Some linkages need a long throw, or two links that push and pull together. This servo arm serves both.

- Two link points opposite each other at every radius, from about 12 mm out to 24 mm, in steps of no more than 3.5 mm. Holes 1.5 mm.
- Fits a 25-tooth servo spline, 5.9 mm over the teeth, usable for 3.8 mm, held by an M3 x 6 screw with a 5.6 mm head.
- The case lies 4.2 mm below the shaft's end.
- 0.98 N m at stall, all of it possibly on one arm: 40 N at the outermost hole.
- Links may run up to 20° out of the arm's plane, which adds 15 N of bending across it.
- Outdoor use, wet. 20,000 a year.

A straight double arm gives the opposed link points. Five holes per side at 3.2 mm pitch run from 11.5 to 24.3 mm, with 1.7 mm of material between them.

The arm is 2.5 mm thick and tapers from 12.4 mm at the axis to a 4 mm tip radius. At the first hole, 40 N in the plane gives 12 MPa. The 15 N across it gives 15 x 12.8 / 9.2 = 21 MPa. Glass-filled nylon takes both together.

Bending across the plane grows toward the hub, so two triangular ribs run into the hub's flanks, about 1.1 mm high there, and fade out 10 mm from the axis. A 14 mm round bulge widens the plate round the hub.

The hub is 9.7 mm in diameter, with a moulded socket 3.5 mm deep and 0.02 mm tight. The screw head sits in a recess above a 1.2 mm web. The mould is gated at the bulge, so the glass fibres run out along both arms.

The part in CadQuery (millimetres):

```python
"""Long horn."""

import math
import cadquery as cq

DRAFT = 1
SPLINE_TEETH, SPLINE_D, SPLINE_ROOT_D, SPLINE_LAND = 25, 5.9, 5.15, 0.1
SOCKET_H, SOCKET_PRESS, HORN_WEB, HORN_SCREW_HOLE, HORN_COUNTERBORE = 3.5, 0.02, 1.2, 3.2, 6
EJECTOR_D = 2.4
EJECTOR_DEPTH = 0.1
LONG_EJECTORS = [(11.5, 2.3), (23.5, -2.3)]
LINK_HOLE_D = 1.5
ARM_T, LONG_R, LONG_TIP_R, LONG_ROOT_W, LONG_BULGE_D = 2.5, 27.8, 4, 12.4, 14
LONG_HUB_D, LONG_HUB_H, LONG_FIRST_HOLE, LONG_PITCH, LONG_RIB_L, LONG_RIB_H, LONG_RIB_T, LONG_RIB_Y = 9.7, 4, 11.5, 3.2, 10, 1.6, 1, 3.9


def level(z):
    return cq.Workplane("XY", origin=(0, 0, z))


def polar(r, angle):
    return (r * math.cos(angle), r * math.sin(angle))


def spline_points(play=0.0):
    """The corners of the 25 V-shaped teeth, the first on +x; play moves them outward."""
    step, tip_r, root_r = 2 * math.pi / SPLINE_TEETH, SPLINE_D / 2 + play, SPLINE_ROOT_D / 2 + play
    tip, root = SPLINE_LAND / 2 / tip_r, (step - SPLINE_LAND / root_r) / 2
    return [polar(r, k * step + a) for k in range(SPLINE_TEETH) for r, a in ((root_r, -root), (tip_r, -tip), (tip_r, tip), (root_r, root))]


def arms(reach, tip_r, root_w, thickness):
    """Two opposite tapered arms with round tips, along x."""
    tip = reach - tip_r
    lean = math.atan2(root_w / 2, tip) - math.asin(tip_r / math.hypot(tip, root_w / 2))
    x, y = tip + tip_r * math.sin(lean), tip_r * math.cos(lean)
    return (
        cq.Workplane("XY")
        .moveTo(0, -root_w / 2)
        .lineTo(x, -y)
        .threePointArc((reach, 0), (x, y))
        .lineTo(0, root_w / 2)
        .lineTo(-x, y)
        .threePointArc((-reach, 0), (-x, -y))
        .close()
        .extrude(thickness)
    )


top = ARM_T + LONG_HUB_H

plate = arms(LONG_R, LONG_TIP_R, LONG_ROOT_W, ARM_T).union(
    cq.Workplane("XY").circle(LONG_BULGE_D / 2).extrude(ARM_T)
)
hub_top_r = LONG_HUB_D / 2 - LONG_HUB_H * math.tan(math.radians(DRAFT))
hub = (
    cq.Workplane("XZ")
    .polyline([(0, ARM_T), (LONG_HUB_D / 2, ARM_T), (hub_top_r, top), (0, top)])
    .close()
    .revolve(360, (0, 0, 0), (0, 1, 0))
    .faces(">Z")
    .edges()
    .chamfer(0.2)
)
rib = (
    cq.Workplane("XZ", origin=(0, -LONG_RIB_Y, 0))
    .polyline([(-LONG_RIB_L, ARM_T), (LONG_RIB_L, ARM_T), (0, ARM_T + LONG_RIB_H)])
    .close()
    .extrude(LONG_RIB_T / 2, both=True)
)
ejectors = LONG_EJECTORS + [(-x, -y) for x, y in LONG_EJECTORS]
holes = [(side * (LONG_FIRST_HOLE + k * LONG_PITCH), 0) for side in (1, -1) for k in range(5)]

socket = level(top).polyline(spline_points(-SOCKET_PRESS / 2)).close().extrude(-SOCKET_H)
mouth_r = (SPLINE_ROOT_D - 0.1) / 2
mouth = cq.Workplane(
    obj=cq.Solid.makeCone(mouth_r, mouth_r + 0.5, 0.5, cq.Vector(0, 0, top - 0.5), cq.Vector(0, 0, 1))
)

result = (
    plate.union(hub)
    .cut(level(ARM_T).pushPoints(ejectors).circle(EJECTOR_D / 2).extrude(-EJECTOR_DEPTH))
    .union(rib)
    .union(rib.mirror("XZ"))
    .cut(socket)
    .cut(mouth)
    .cut(level(0).circle(HORN_COUNTERBORE / 2).extrude(top - SOCKET_H - HORN_WEB))
    .cut(level(0).circle(HORN_SCREW_HOLE / 2).extrude(top))
    .cut(level(0).pushPoints(holes).circle(LINK_HOLE_D / 2).extrude(top))
)
```
